On a sweeper, a lever on each end of a cross shaft carries a side brush in front and is lifted from behind. Datum is the shaft's axis, y rearward, z up, both turning with the lever.

- The shaft's hub has a 32 mm spigot with two flats 28 mm apart; it must be clocked and welded.
- The brush's pivot block bolts on with two M8 screws at y -84 and -48, z 6.
- A spring lug, 14 mm wide, is welded to the inner face at y -102, z 5.5.
- The lifting stud has a 12 mm spigot at y 80, z 0, and is pushed with 590 N. It is welded into the right lever only; the shaft lifts the left one.
- At the lowest position a fixed 14 mm peg at y 59, z 23 must stop the lever. The lever then leans 10 degrees, front down, so on the level machine the peg stands at y 54, z 33.

Worst case, the machine drives its brush into a kerb: 711 N rearward, 160 mm below the shaft and, as the brush folds inward on its pivot, 60 mm inboard of the lever. Left and right should share one piece. 400 a year.

All loads but the kerb's lie in or near one upright plane, so the lever is a flat plate: 8 mm S355, laser-cut. The kerb sets the thickness, as shown below. Being flat, it serves either side of the machine.

The outline is drawn taut round three points: 24 mm radius at the hub, 12 at the nose and 13 at the lifting stud. The nose radius gives the spring lug its seat. The upper edge of the rear arm is straight and meets the peg, so the stop needs no extra piece.

The kerb case gives 711 × 0.16 = 114 N m in the plate's own plane. At the rear M8 hole the plate is about 37 mm deep, which makes roughly 62 MPa. The folded brush also bends the plate sideways, with 711 × 0.06 = 43 N m. Less the hole, 28 mm of depth resist that: 28 × 8² / 6 = 299 mm³, or about 144 MPa more. Some 206 MPa in all is under 60% of the yield of 355. A plate of 5 mm would bend at the kerb: it has only 28 × 5² / 6 = 117 mm³ against the sideways load, and comes to about 100 + 370 = 470 MPa.

The thick plate asks something of its neighbours' designers, for this lever only. The hub's spigot must be 8 mm long instead of 5, within the same overall length. The block sits 3 mm further out than on a 5 mm plate, and its M8 × 20 screws still have 12 mm of thread in it. The stud's shoulder must be 3 mm shorter, so that the lifting actuator stays in line, and the spring lug must reach 19 mm inward instead of 22, so that the spring does.

The hub's hole follows its spigot and flats with 0.1 mm of play all round, so the hub can be welded only in line. The M8 holes are 9 mm and the stud's hole 12.2. The plate is powder-coated after hub, lug and, on the right, the stud are welded on.

The part in CadQuery (millimetres):

```python
"""Brush crank."""

from math import acos, atan2, cos, degrees, dist, radians, sin
import cadquery as cq

CLEAR = {3: 3.4, 4: 4.5, 5: 5.5, 6: 6.6, 8: 9, 12: 12.5}


def polar(centre, radius, angle):
    return centre[0] + radius * cos(radians(angle)), centre[1] + radius * sin(radians(angle))


def heading(a, b):
    return degrees(atan2(b[1] - a[1], b[0] - a[0]))


def mirrored(*values):
    return [s * v for v in values for s in (1, -1)]


LEVER = 8  # at the kerb the folded brush bends the plate sideways
LEVER_HUB = (36, 22)
LEVER_R = 24
LEVER_SPIGOT = (32, 28)
STUD_SPIGOT = 12
BRUSH_LEVER = 80
CRANK_NOSE = (-102, 6, 12)
BLOCK_Y = -66
BLOCK_SCREWS = 36


def around(circles):
    """The taut outline round circles (x, y, radius), listed anticlockwise."""
    normals = [heading(a, b) - degrees(acos((a[2] - b[2]) / dist(a[:2], b[:2]))) for a, b in zip(circles, circles[1:] + circles[:1])]
    outline = cq.Workplane("YZ").moveTo(*polar(circles[0], circles[0][2], normals[-1]))
    for k, c in enumerate(circles):
        start, turn, following = normals[k - 1], (normals[k] - normals[k - 1]) % 360, circles[(k + 1) % len(circles)]
        outline = outline.threePointArc(polar(c, c[2], start + turn / 2), polar(c, c[2], normals[k]))
        outline = outline.lineTo(*polar(following, following[2], normals[k]))
    return outline.close()


def hub_hole():
    flats = cq.Workplane("YZ").rect(LEVER_SPIGOT[1] + 0.2, LEVER_HUB[0]).extrude(LEVER)
    return cq.Workplane("YZ").circle(LEVER_SPIGOT[0] / 2 + 0.1).extrude(LEVER).intersect(flats)


CRANK_SCREWS = [(BLOCK_Y + dy, CRANK_NOSE[1]) for dy in mirrored(BLOCK_SCREWS / 2)]

result = (
    around([CRANK_NOSE, (0, 0, LEVER_R), (BRUSH_LEVER, 0, 13), (0, 0, LEVER_R)])
    .extrude(LEVER)
    .cut(hub_hole())
    .pushPoints(CRANK_SCREWS)
    .circle(CLEAR[8] / 2)
    .cutThruAll()
    .pushPoints([(BRUSH_LEVER, 0)])
    .circle((STUD_SPIGOT + 0.2) / 2)
    .cutThruAll()
)
```
